- Job: hold the inner race of a large crossed-roller bearing on a hollow cast collar, in the roll joint of a robot wrist. It turns slowly with the collar, ±30°.
- Datum: the race's end face and axis. The race runs from 100 to 103.25 mm radius; the outer race starts at 109.75 mm and must stay free.
- The part arrives over the collar, which is 194 mm across.
- The collar has six axial flutes, 28 mm wide, centred on a 200 mm circle. Each ends at a face 0.2 mm below the datum, with an M5 thread 11 mm deep on a 184 mm circle.
- A fixed housing leaves 212 mm diameter and 7 mm of depth in front of the race.
- Needed: 20 a year.

The race lies outside the collar and the threads lie inside it, so a plain ring can't reach both. This one is a narrow rim with six inward tabs that slide down the flutes.

The rim runs from 97.3 to 103.5 mm radius. It clears the collar by 0.3 mm, covers the inner race and stays well off the outer one. The tabs are rounded at 13 mm radius, which leaves 1 mm in the flutes, and each has a 5.5 mm hole.

Because the threaded faces lie 0.2 mm below the race, the screws pull the tabs down and load the rim against it. S355, 4 mm thick, gives a stiff spring and leaves 3 mm to the housing. The outline is laser-cut, the holes are drilled in a jig, and the ring is blackened.

The model, in CadQuery:

```python
"""Clamp ring."""

import cadquery as cq

COLLAR_R = 97
RING_R = (COLLAR_R + 0.3, 103.5)
RING = 4
FLUTE_D = 28
FLUTE_AT = COLLAR_R + 3
RING_HOLES_AT = COLLAR_R - 5
RING_HOLE_D = 5.5

lugs = (
    cq.Workplane("XY")
    .polarArray(FLUTE_AT, 0, 360, 6)
    .circle(FLUTE_D / 2 - 1)
    .extrude(RING)
)
opening = cq.Workplane("XY").circle(RING_R[0]).extrude(RING).cut(lugs)

clamp = (
    cq.Workplane("XY")
    .circle(RING_R[1])
    .extrude(RING)
    .cut(opening)
)

result = (
    clamp.faces(">Z")
    .workplane(origin=(0, 0, RING))
    .polarArray(RING_HOLES_AT, 0, 360, 6)
    .hole(RING_HOLE_D)
)
```
